- Holds one peg-shaped passenger in the cab of a toy truck. Two per truck, 10,000 a year.
- Passenger: a 25 mm cylinder, its foot rounded by 1 mm, 63.4 mm tall with its head.
- Place: a rear corner of the cab. Datum is that corner at floor level: cab back at x 0, cab side at y 0, floor at z 0.
- The passenger's axis is at x 24, y 21.5.
- Roof underside at z 72.
- A turning steering column passes with its near face at y 45.
- The cab is open in front above a sill 9 mm high, at x 66. The passenger leaves that way.
- It must stay in when the truck stops suddenly, yet a child of three lifts it out by hand.

Nothing may clip or latch, so the socket's depth has to hold the passenger. I bore it 26 mm wide and 10 mm deep. Seated, the foot measures 26.5 mm corner to corner inside the socket, so a leaning figure wedges. Raised by 4 mm, it measures 25.4 mm and tips out freely.

With 2.5 mm of wood under the socket, the figure has 72 − 2.5 − 63.4 = 6.1 mm of headroom. That is enough to raise it 4 mm, and too little for it to jump clear of a 10 mm socket.

The block is beech, 43 x 43 x 12.5 mm, sawn from strip. It fits into the corner for gluing and stays 2 mm from the column. The top front edge is rounded to 5 mm. The socket's mouth has only a 0.5 mm chamfer, since more would take away holding depth.

The part in OpenSCAD (millimetres):

```openscad
// Seat. x 0 is at the cab back and z 0 at the floor, as in the brief; y 0 is the middle of the block, 21.5 from the cab side.

$fn = 96;

BOARD = 10;
EDGE = 1; // chamfer on edges that a hand meets
SEAT = 43;
SEAT_H = 12.5;
SEAT_R = 5;
SOCKET_D = 26;
SOCKET_DEPTH = 10; // a figure that leans wedges in it
SOCKET_EDGE = 0.5;
FIGURE_X = 34; // from the outside of the cab back, which is one BOARD thick

eps = 0.01;

// Side view, x to the right and z up, with the top front edge rounded
module profile() {
    hull() {
        square([SEAT, SEAT_H - SEAT_R]);
        square([SEAT - SEAT_R, SEAT_H]);
        translate([SEAT - SEAT_R, SEAT_H - SEAT_R])
            circle(r = SEAT_R);
    }
}

// Block with a chamfer all round both sides
module block() {
    rotate([90, 0, 0])
        hull() {
            linear_extrude(height = SEAT - 2 * EDGE, center = true)
                profile();
            linear_extrude(height = SEAT, center = true)
                offset(delta = -EDGE)
                    profile();
        }
}

// Blind holes are drawn without the drill's point
module socket() {
    translate([0, 0, -SOCKET_DEPTH])
        cylinder(d = SOCKET_D, h = SOCKET_DEPTH + eps);
    translate([0, 0, -SOCKET_EDGE])
        cylinder(
            r1 = SOCKET_D / 2,
            r2 = SOCKET_D / 2 + SOCKET_EDGE + eps,
            h = SOCKET_EDGE + eps
        );
}

module seat() {
    difference() {
        block();
        translate([FIGURE_X - BOARD, 0, SEAT_H])
            socket();
    }
}

seat();
```
